- Job: carries the gear wheel of a small worm drive in a robotic hand and turns the next link by both its ends.
- Datum: the drive's middle plane; distances run along the axis, to each side.
- Bearings: 4 mm bore, from 3.1 to 5.1 mm on both sides.
- Wheel: hub 3.8 mm long, centred on the datum; bore 4.83 mm with two flats 4.23 apart. It slides on from one side and must stop in place.
- Ring magnet: 4.85 mm bore, from 1.9 to 2.9 mm on that same side.
- Link cheeks: sockets 3.00 mm across flats and 4.04 mm the other way, from 5.7 to 7.8 mm on both sides.
- Outside most cheeks sits a cap with an M1.6 × 3 screw on the axis, its head bearing at 8.2 mm.
- Load: 1.18 N·m held still, shared by both ends.
- Greased case, dry rooms.
- 3,300 a year.

Both ends must fit sockets closely and the journals must run true, so the shaft is turned from 420 stainless, hardened to 34 HRC, then ground on journals and end flats.

The middle is 4.8 mm thick and 6.16 mm long, which leaves 0.02 mm to each bearing. Its two flats, 4.2 mm apart, run out on one side but stop 1.9 mm past the middle plane on the other. That step is the wheel's stop.

The ends are 4 mm round with flats at 2.96 mm, 0.04 mm under the socket, and reach 7.7 mm. Each is tapped M1.6, 3.2 mm deep, for the cap's screw. The hole leaves (2.96 - 1.6) / 2 = 0.68 mm of wall at the flats, which a 3 mm shaft could not once its flats were cut.

Each end carries 0.59 N·m. Taken as a plain 2.96 mm bar with a 1.6 mm hole, it sees 127 MPa in torsion.

The part in build123d (millimetres):

```python
"""Output shaft."""

import math
from build123d import *

WHEEL_HALF = 1.5
WHEEL_HUB = (5.8, 0.4)  # one on each side: for the shaft's shoulder, and to keep the magnet off the steel teeth
WHEEL_END = WHEEL_HALF + WHEEL_HUB[1]  # the hub faces are ground in grades, 0.02 apart, and a wheel is chosen whose throat centres on its worm
GAP_HALF = 5.7  # the lands that a case is screwed by, and the cheeks that close on them
SEAT_D, SEAT_HALF, SEAT_FLATS, SHOULDER = 4.8, 3.1, 4.2, 3.08  # the shaft's shoulders stay clear when the lid is pressed home
SOCKET_FLATS, FLAT_PLAY = 3, 0.04  # every shaft end is ground after hardening, this much under its socket
SHAFT_D, SHAFT_HALF, SHAFT_FLATS, SHAFT_THREAD = 4, 7.7, SOCKET_FLATS - FLAT_PLAY, 3.2  # journals ground h5


def front(y):
    """Sketch plane across y; its axes are x and z, and it extrudes toward -y."""
    return Plane.XZ.offset(-y)


def level(z):
    return Plane.XY.offset(z)


def outline(corners):
    """A face through corners (a, b); a third number rounds that corner."""
    if sum(p[0] * q[1] - p[1] * q[0] for p, q in zip(corners, corners[1:] + corners[:1])) < 0:
        corners = corners[::-1]
    points, turns = [Vector(*c[:2]) for c in corners], []
    for k, (p, c) in enumerate(zip(points, corners)):
        if len(c) == 2:
            turns.append([p])
            continue
        a, b = (points[k - 1] - p).normalized(), (points[(k + 1) % len(points)] - p).normalized()
        half = math.acos(a.dot(b)) / 2
        run = c[2] / math.tan(half)
        turns.append([p + a * run, p + (a + b).normalized() * (c[2] / math.sin(half) - c[2]), p + b * run])
    edges = []
    for turn, following in zip(turns, turns[1:] + turns[:1]):
        if len(turn) == 3:
            edges.append(Edge.make_three_point_arc(*turn))
        edges.append(Edge.make_line(turn[-1], following[0]))
    return Face(Wire(edges))


def span(a0, a1, b0, b1, *radius):
    """A rectangle by its limits."""
    return outline([(a0, b0, *radius), (a1, b0, *radius), (a1, b1, *radius), (a0, b1, *radius)])


def rounds(plane, centres, d, depth, mode=Mode.ADD):
    """Round bosses that stand on a plane."""
    with BuildSketch(plane) as sketch:
        with Locations(*centres):
            Circle(d / 2)
    extrude(sketch.sketch, amount=depth, mode=mode)


def bores(plane, centres, d, depth):
    """Flat-bottomed or through holes from a plane."""
    rounds(plane, centres, d, depth, Mode.SUBTRACT)


def turned(profile):
    """A solid of revolution about z from corners (radius, z)."""
    revolve(Plane.XZ * outline(profile), Axis.Z)


r, seat = SHAFT_D / 2, SEAT_D / 2
half = [(seat, SHOULDER), (r, SHOULDER), (r, SHAFT_HALF - 0.3), (r - 0.3, SHAFT_HALF), (0, SHAFT_HALF)]
with BuildPart() as shaft:
    turned([(a, -z) for a, z in half[::-1]] + half)
    with BuildSketch(front(0)):  # flats for the wheel and for both cheeks
        for s in (1, -1):
            add(span(s * SEAT_FLATS / 2, s * 3, -WHEEL_END, SEAT_HALF + 1))
            for end in (1, -1):
                add(span(s * SHAFT_FLATS / 2, s * 3, end * GAP_HALF, end * 9))
    extrude(amount=3, both=True, mode=Mode.SUBTRACT)
    for end in (1, -1):
        bores(level(end * SHAFT_HALF), [(0, 0)], 1.6, -end * (SHAFT_THREAD + 0.6))

result = shaft.part
```
